One part joins running gear and cabinet of a 115 kg indoor robot that carries 200 kg; 200 a year. Datum: floor under the axle's middle, x left, y rearward, mm. Underside at z 126.

Above:
- cabinet posts, M8 from below: (±90,−110), (±160,215)
- M5: (0,65), (0,319), (±137,115/185), (−137,−76/24)
- M4: (±40,−190), (±120,342), (±181,−130), (±63,−66/14), (±88,−50/−2)

Below:
- rocker pivots, 0.8 kN upward each: M6 (±107.3/170.7,−144/−116), 6 mm dowels (±121/157,−130)
- buffers, M6: (±139,−41.1/−212.8)
- rear casters, 0.53 kN each at y 315: M8 (±113/173,250/330)
- skirt, M10: (±178,±185), (±55,±338)
- damper hangers, 9.5 thick, 0.2 kN upward each: (±120.8,146)
- M5: (−178,93/117), (±54,296)
- scanner, 98 across, passes at (0,−266); M4 (±58,−286/−246)

Cable grommets, 26: (±72,−208), (±140,88).

Wheels of 150, x 168 to 208, rise 11. Rocker tips outside x ±109 rise to z 128 at y −345.

Most parts bolt on from above or below, so this is a flat steel plate, S235, 7.94 thick: enough for threads from M4 to M10 without nuts. It is laser-cut, then drilled, tapped and reamed in a jig, which places the dowels that aim the wheels.

The cabinet's posts stand near the pivots and casters, so bending stays small. At a rear post, 530 N on a lever of 100 bends half the plate, 181 wide beside the hole: 53 Nm on 1,900 mm³, or 28 MPa. Slots at x ±110 take the tabs of two welded ribs that stiffen it lengthwise, and two more slots locate the damper hangers. The four M6 holes at x ±107.3 lie partly under the ribs, so they are drilled and tapped before the ribs are welded on, and the welds keep clear of them. The dowel holes are reamed after welding, which would shift them.

The outline is 380 x 710. Ahead of y −262 it narrows to 204, because the rocker tips rise above its underside. Beside the wheels it is cut back to x ±163.5 over 136 of length. The raised tyre's chord at the plate is about 127 long. A hole of 102 lets the scanner out downward.

The part in CadQuery (millimetres):

```python
"""Chassis plate. Its underside is z = 0, which is 126 above the floor; x and y are the robot's."""

import math
import cadquery as cq

SIDES = (1, -1)
CLEAR = {3: 3.4, 4: 4.5, 5: 5.5, 6: 6.6, 8: 9, 10: 11}  # clearance holes
DRAFT = 1.5
HALF = 230
BASE_END = 390
BRAKE_KEY_Y = 105
LIDAR_Y = -266
PLATE, CHASSIS_Z = 7.94, 126
CHASSIS, CHASSIS_R, NOSE_NOTCH, WHEEL_NOTCH = (380, 710), 40, (102, -262), (163.5, 68)  # the rockers' tips and the wheels rise into the notches
RIB_X = 110
RIB_T = 6.35
RIB_TAB_Y = 185
RIB_TAB = 40
POSTS = [(s * x, y) for x, y in ((90, -110), (160, 215)) for s in SIDES]
SKIRT_POST_IN = 52
CARRIER_POSTS = [((s * x, y), s * turn) for x, y, turn in ((HALF - SKIRT_POST_IN, -185, -90), (55, SKIRT_POST_IN - BASE_END, 180)) for s in SIDES]  # the skirt's front screws, each with an angle that is not used here
SKIRT_POSTS = [(t * x, t * y) for t in SIDES for (x, y), _ in CARRIER_POSTS]
SKIRT_PLUG_Y = 296
SOCKET_SCREWS = [(s * 54, SKIRT_PLUG_Y) for s in SIDES]
LOCK_SCREW = (178, 12)
COVER_POSTS = [(s * x, y) for x, y in ((40, -190), (120, 342)) for s in SIDES]
NOSE_POSTS = [(s * 181, -130) for s in SIDES]
FRONT_WAY, REAR_WAY, CABLE_HOLE = (72, -208), (140, 88), 26  # grommets for the cables
CABLE_HOLES = [(s * x, y) for x, y in (FRONT_WAY, REAR_WAY) for s in SIDES]
REAR_CASTERS = [(s * 143, 290) for s in SIDES]
CASTER_HOLES = (60, 80)
WHEEL_D = 150
AXLE_Z = WHEEL_D / 2
ARM_X = 116
ARM_W = 46
ARM_L = 130
ARM_BOSS = 68
ARM_BEAM = 50
SWING = 5
BEAM_T = 9.53
DAMPER_HEAD = (146, 108)
HANGER_T = 9.53
HANGER_TAB = 20
ARM_MID = ARM_X + ARM_W / 2
BUSH_FLANGE = 2
CHEEK = 13
CLEVIS_GAP = ARM_W + 2 * BUSH_FLANGE + 0.4
CLEVIS_PITCH = 28
CLEVIS_SCREWS = [(s * (CLEVIS_GAP + CHEEK) / 2, t * CLEVIS_PITCH / 2) for s in SIDES for t in SIDES]
DOWEL = (6, 16)
DOWEL_X = 18
BUFFER = (25, 8)
BATTERY = (210, 230, 125)
BATTERY_Y = 192
STRAP_FOOT = 19
DECK_Y = -26
DRIVE_HOLES = (126, 80)
DECK_POSTS = [(s * 88, DECK_Y + t * 24) for t in SIDES for s in SIDES]
CONTACTOR_AT, FUSE_AT, EAR_PITCH = (-137, 150), (137, 150), 70
SAFETY_AT = (-137, DECK_Y)
SAFETY_PITCH = 100
LIDAR_WAY = 102
LIDAR_PLATE_HOLES = (116, 40)


def lean(height, angle=DRAFT):
    return height * math.tan(math.radians(angle))


def grid(size, at=(0, 0)):
    """The four corners of a hole pattern."""
    return [(at[0] + s * size[0] / 2, at[1] + t * size[1] / 2) for s in SIDES for t in SIDES]


def buffer_y(height, way):
    """Where the buffer stands that meets a face, height above the pivot, at the end of the rocker's swing."""
    room = CHASSIS_Z - BUFFER[1] - AXLE_Z - height / math.cos(math.radians(SWING))
    return way * (room / lean(1, SWING) - BUFFER[0] / 2) - ARM_L


BUFFERS = [(s * ARM_MID, y) for s in SIDES for y in (buffer_y(ARM_BOSS / 2, 1), buffer_y(ARM_BEAM / 2 + BEAM_T, -1))]
REAR_CASTER_SCREWS = [p for at in REAR_CASTERS for p in grid(CASTER_HOLES, at)]
PIVOT_SCREWS = [(s * ARM_MID + x, y - ARM_L) for s in SIDES for x, y in CLEVIS_SCREWS]
DOWELS = [(s * ARM_MID + t * DOWEL_X, -ARM_L) for s in SIDES for t in SIDES]  # pressed in flush with the plate's top; they set the wheels' toe
LIDAR_PLATE_SCREWS = grid(LIDAR_PLATE_HOLES, (0, LIDAR_Y))
DRIVE_SCREWS = grid(DRIVE_HOLES, (0, DECK_Y))
STRAP_SCREWS = [(0, BATTERY_Y + s * (BATTERY[1] / 2 + STRAP_FOOT - 7)) for s in SIDES]
EAR_SCREWS = [(x, y + s * pitch / 2) for (x, y), pitch in ((CONTACTOR_AT, EAR_PITCH), (FUSE_AT, EAR_PITCH), (SAFETY_AT, SAFETY_PITCH)) for s in SIDES]
LOCK_SCREWS = [(-LOCK_SCREW[0], BRAKE_KEY_Y + s * LOCK_SCREW[1]) for s in SIDES]
CHASSIS_TAPPED = {10: SKIRT_POSTS, 8: REAR_CASTER_SCREWS, 6: PIVOT_SCREWS + BUFFERS, 5: STRAP_SCREWS + EAR_SCREWS + LOCK_SCREWS + SOCKET_SCREWS,
                  4: COVER_POSTS + NOSE_POSTS + LIDAR_PLATE_SCREWS + DRIVE_SCREWS + DECK_POSTS}
CHASSIS_PLAIN = {DOWEL[0]: DOWELS, CLEAR[8]: POSTS, CABLE_HOLE: CABLE_HOLES, LIDAR_WAY: [(0, LIDAR_Y)]}

(side, end), (nose_x, nose_y), (wheel_x, wheel_y) = (size / 2 for size in CHASSIS), NOSE_NOTCH, WHEEL_NOTCH
half = [(nose_x, -end), (nose_x, nose_y), (side, nose_y), (side, -wheel_y), (wheel_x, -wheel_y), (wheel_x, wheel_y), (side, wheel_y), (side, end)]
plate = (
    cq.Workplane("XY")
    .polyline(half + [(-x, y) for x, y in half[::-1]])
    .close()
    .extrude(PLATE)
    .edges("|Z and (not >Y)")
    .fillet(6)
    .edges("|Z and >Y")
    .fillet(CHASSIS_R)
)
plate = plate.rarray(2 * RIB_X, 2 * RIB_TAB_Y, 2, 2).rect(RIB_T + 0.25, RIB_TAB + 0.25).cutBlind(PLATE)
plate = (
    plate.pushPoints([(s * (ARM_X + HANGER_T / 2), DAMPER_HEAD[0]) for s in SIDES])
    .rect(HANGER_T + 0.25, HANGER_TAB + 0.25)
    .cutBlind(PLATE)
)
for holes in (CHASSIS_TAPPED, CHASSIS_PLAIN):
    for d, places in holes.items():
        plate = plate.pushPoints(places).circle(d / 2).cutBlind(PLATE)

result = plate
```
